- Job: close the rear of a freezer-rack drawer, hold its deck and runners at the right distance, and take the bump when the drawer is pushed shut.
- Datum: the drawer's rear face and underside, and its middle plane.
- Upper neighbour: a deck whose top is at 87 mm and ends 14.4 mm from the rear face. Two ears run on below it, upper faces at 85.8 mm, from 2.5 mm off the rear face, each reaching 16 mm in from the drawer's sides.
- Lower neighbours: two runners with ledges 0.8 mm thick, starting 5 mm from the rear face. Their upright leaves and bends are clear within ±65.9 mm.
- Behind: a flat steel wall, met with a push of up to 25 N.
- Room: guides at ±68.4 mm, hold-down lips at 88 mm.
- Frost, -80 to 121 °C, washing.
- 2,000 are needed a year.

Deck and runners both want a flat seat near the end face, so the panel is a channel on its side: a flat web with top and bottom folded inward. The flat outside meets the wall over its whole face, so a 25 N push leaves no mark.

It is 1.2 mm stainless 304. That thickness fills the step between ears and deck, so the top comes out flush at 87 mm. The width is 135 mm, 0.9 mm a side inside the guides.

Both flanges are 14 mm deep. The upper one stops 0.4 mm short of the deck and is spot-welded to the ears 60 mm from the middle. The lower one rests on the runner ledges. From 4.5 mm in, it is cut back 2 mm a side to pass between the upright leaves.

Laser and press brake make it. It is compact enough to tumble, which dulls every edge.

CAD program (build123d, mm):

```python
"""Rear panel. Origin in the middle of its face, level with the drawer's underside."""

from build123d import *

T = 0.8
THICK = 1.2
SPOT_D, SPOT_DEEP = 2.5, 0.1  # dents of the spot welds; the laser only marks their places
DRAWER_W = 135
DRAWER_H = 87
PANEL_EDGE = 14
PANEL_NOTCH, NOTCH_FROM = 2, 4.5  # lets the bottom flange in between the runners
PANEL_SPOT_X, PANEL_SPOT_Y = 60, 8


def folded(*corners, t=T):
    """Section of a sheet, folded with its outside along the corners, which run anticlockwise."""
    with BuildSketch() as section:
        with BuildLine():
            FilletPolyline(*corners, radius=2 * t)
            offset(amount=t, side=Side.LEFT)
        make_face()
    return section.sketch


with BuildPart() as panel:
    with BuildSketch(Plane.YZ):
        add(folded((PANEL_EDGE, DRAWER_H), (0, DRAWER_H), (0, T), (PANEL_EDGE, T), t=THICK))
    extrude(amount=DRAWER_W / 2, both=True)
    with Locations((0, NOTCH_FROM, T)), GridLocations(DRAWER_W, 0, 2, 1):
        Box(2 * PANEL_NOTCH, PANEL_EDGE, THICK, align=(Align.CENTER, Align.MIN, Align.MIN), mode=Mode.SUBTRACT)
    with Locations((0, PANEL_SPOT_Y, DRAWER_H)), GridLocations(2 * PANEL_SPOT_X, 0, 2, 1):
        Hole(SPOT_D / 2, SPOT_DEEP)

result = panel.part
```
